Inside a robot's hollow wrist fork, four 4.5 mm leads from the forearm plug into those of two small motors. One part must hold the four sockets and anchor the incoming leads, which twist by ±190° behind it. It is fixed to the fork's side face by two M3 threads, 28 mm apart. From their midpoint, a 58 mm high window opens 10 mm to the rear and runs back to 93. The leads arrive from the rear along an axis 48 mm below the face, and a motor starts 34 mm ahead. The face ends at a pocket 10 mm ahead, and its wall is 18 mm thick. The sockets snap into 2 mm sheet, two through 13.7 × 7.2 mm openings and two through 16.7 × 7.2. It is dry in there. We build 300 robots a year.

Three jobs in three planes suggest one folded strip: a foot on the face, a leg down into the fork for the sockets, and a tongue to the rear for the leads. It is laser-cut from 2 mm DC01, which the sockets' snaps need, folded twice in opposite directions and zinc-plated.

The leg is 48 mm wide, so it passes the 58 mm window. Its four openings stand in two rows, 24 mm apart, each row with one opening of either size. Between the larger ones 7.3 mm of steel is left.

The tongue lies 8 mm past the leads' axis, so a stack of two by two rests close to that axis and twists evenly. It is 14 mm wide and reaches 78 mm behind the screws. Notches at 71 mm stop a cable tie from sliding, and the twist ends there and not at the plugs. The tongue's last 7 mm lie under leads that still twist, and square edges would chafe them, so those on the leads' side are rounded to 0.5 mm as far as the fold, before plating.

The part in FreeCAD (millimetres):

```python
"""Plug bracket. Its foot lies on the fork's side face, its leg carries the sockets of the two motors, J5 and J6, and the forearm's leads are tied to its tongue.

The origin lies on the leads' axis, 556 behind the midpoint of the screws and 48 below the face; x points ahead, y out of the face and z from screw to screw.
"""

import math
import FreeCAD as App
import Part
from FreeCAD import Vector

SHEET, BEND_R = 2, 2  # steel covers and brackets
CLEAR = {3: 3.4, 4: 4.5, 5: 5.5, 6: 6.6, 8: 9, 10: 11, 12: 13.5, 16: 18}

FORK_Y = 48
PLUG_BRACKET, PLUG_BRACKET_SCREWS = (564, 543, -8, 24), [(556, 14), (556, -14)]  # x of the foot's end and of the leg, y of the tongue, half height
TONGUE, TONGUE_TIE_X = (478, 7), 485  # its end and half height; the cable tie's notches
TONGUE_EDGE = 0.5  # rounding of its edges on the leads' side, since the leads still twist over its end
FORK_PLUG_ROWS, FORK_PLUG_COLUMNS = {"J5": 12, "J6": -12}, (3, 21)  # z of each motor's plugs; y of power and encoder
LEAD_D = 4.5
LEAD_PLUG_W = (9.9, 12.9)
LEAD_SOCKET = (6.9, -9, 8)
LEAD_SOCKET_EAR, TIE = 1.9, (0.8, 2.5)  # what a socket's ears add to its cut-out, a side; thickness and width of a cable tie


def outline(points):
    """A polygon through (u, v, corner radius)."""
    ends = []
    for before, here, after in zip(points[-1:] + points[:-1], points, points[1:] + points[:1]):
        p, r = Vector(*here[:2]), here[2]
        if not r:
            ends.append((p, None, p))
            continue
        a, b = (Vector(*before[:2]) - p).normalize(), (Vector(*after[:2]) - p).normalize()
        half = a.getAngle(b) / 2
        ends.append((p + a * (r / math.tan(half)), p + (a + b).normalize() * (r / math.sin(half) - r), p + b * (r / math.tan(half))))
    edges = []
    for (first, middle, last), (following, _, _) in zip(ends, ends[1:] + ends[:1]):
        if middle is not None:
            edges.append(Part.Arc(first, middle, last).toShape())
        edges.append(Part.LineSegment(last, following).toShape())
    return Part.Face(Part.Wire(edges))


def socket_cutouts(plugs):
    cutouts = []
    for pair in plugs.values():
        for plug_w, (z, y) in zip(LEAD_PLUG_W, pair):
            w, h = plug_w + 2 * LEAD_SOCKET_EAR, LEAD_SOCKET[0] + 0.3
            box = Part.makeBox(SHEET, h, w, Vector(PLUG_BRACKET[1] - SHEET, y - h / 2, z - w / 2))
            cutouts.append(box.makeFillet(0.3, [e for e in box.Edges if e.BoundBox.XLength > SHEET / 2 and e.Length < SHEET + 0.01]))
    return cutouts


FORK_PLUGS = {axis: [(z, y) for y in FORK_PLUG_COLUMNS] for axis, z in FORK_PLUG_ROWS.items()}


def tongue_outline(tie_u, end_u, root_u):
    """Notched for the cable tie; u runs along it."""
    half, neck, way = TONGUE[1], LEAD_D, math.copysign(TIE[1] / 2 + 0.5, root_u - end_u)
    edge = [(root_u, half, 0), (tie_u + way, half, 1.2), (tie_u + way, neck, 0.4), (tie_u - way, neck, 0.4), (tie_u - way, half, 1.2), (end_u, half, 2)]  # TONGUE_EDGE runs round the outer corners
    return outline(edge + [(u, -v, r) for u, v, r in edge[::-1]])


end, leg, tongue, half = PLUG_BRACKET
inner, outer = BEND_R, BEND_R + SHEET
foot = outline([(end, FORK_Y, 0), (leg, FORK_Y, inner), (leg, tongue + inner, 0), (leg - SHEET, tongue + inner, 0), (leg - SHEET, FORK_Y + SHEET, outer), (end, FORK_Y + SHEET, 0)])
bracket = foot.translated(Vector(0, 0, -half)).extrude(Vector(0, 0, 2 * half))

section = Part.Face(Part.makePolygon([
    Vector(leg - SHEET, tongue + inner, -TONGUE[1]),
    Vector(leg, tongue + inner, -TONGUE[1]),
    Vector(leg, tongue + inner, TONGUE[1]),
    Vector(leg - SHEET, tongue + inner, TONGUE[1]),
    Vector(leg - SHEET, tongue + inner, -TONGUE[1]),
]))
bend = section.revolve(Vector(leg - outer, tongue + inner, 0), Vector(0, 0, -1), 90)

strip = tongue_outline(TONGUE_TIE_X, TONGUE[0], leg - outer)
strip = strip.rotated(Vector(0, 0, 0), Vector(1, 0, 0), 90).translated(Vector(0, tongue, 0)).extrude(Vector(0, -SHEET, 0))
strip = strip.makeFillet(TONGUE_EDGE, [e for e in strip.Edges if e.CenterOfMass.y > tongue - 0.01 and e.CenterOfMass.x < leg - outer - 0.01])  # all edges under the leads but the one at the fold

bracket = bracket.multiFuse([bend, strip]).removeSplitter()
holes = [Part.makeCylinder(CLEAR[3] / 2, SHEET, Vector(x, FORK_Y, z), Vector(0, 1, 0)) for x, z in PLUG_BRACKET_SCREWS]
bracket = bracket.cut(socket_cutouts(FORK_PLUGS) + holes)

result = bracket.removeSplitter()
Part.show(result)
```
